A steering rack is pushed away from its pinion whenever it works, and as the parts wear this turns into play at the wheels. We want a small sliding piece behind the rack that takes the push and can be adjusted.

The rack is a ground steel bar of 25 mm diameter that slides 48 mm each way. Measured from its axis, directly opposite the pinion, the housing has a 14 mm hole that begins 15 mm out; from 17 mm outward it is tapped M16. An M16 set screw with a locking nut bears on the back of your piece, and should end up about 20 mm from the axis. The teeth have a 20 degree pressure angle and push with 2.5 kN at the motor's peak. There is grease in the housing. One in each vehicle, 100 a year.

The push away from the pinion is 2,500 x tan 20° = 910 N. It has to be taken on a surface that slides on ground steel, so the pad is phosphor bronze, which runs well on it with grease and wears before the rack does.

It is a plug turned from bar to 13.9 mm, which slides in the 14 mm hole with 0.1 mm of play. One end is milled to a hollow of 25 mm diameter, so it bears over its whole face and not along a line: 910 N on 152 mm² is 6 MPa. The hollow also keeps the plug from turning as the screw is adjusted.

It is 8 mm thick in the middle and about 10 at the two sides that reach round the rack. That puts its flat back 20.5 mm from the rack's axis, where the set screw meets it. The back edge has a 0.5 mm chamfer.

The model, in FreeCAD:

```python
"""Rack pad."""

import FreeCAD as App
import Part
from FreeCAD import Vector

RACK_D = 25
PAD_D = 13.9
PAD_T = 8


def pad_blank():
    blank = Part.makeCylinder(PAD_D / 2, PAD_T + 2, Vector(0, 0, -PAD_T - 2))
    rim = [e for e in blank.Edges if abs(e.CenterOfMass.z) < 1e-6]
    return blank.makeChamfer(0.5, rim)


def make_rack_pad():
    """Backs the rack behind the pinion; its set screw takes up the wear.
    z = 0 is its flat back, and the rack's axis runs along x at z = -20.5."""
    rack = Part.makeCylinder(RACK_D / 2, 2 * PAD_D, Vector(-PAD_D, 0, -PAD_T - RACK_D / 2), Vector(1, 0, 0))
    return pad_blank().cut(rack)


result = make_rack_pad()
Part.show(result)
```
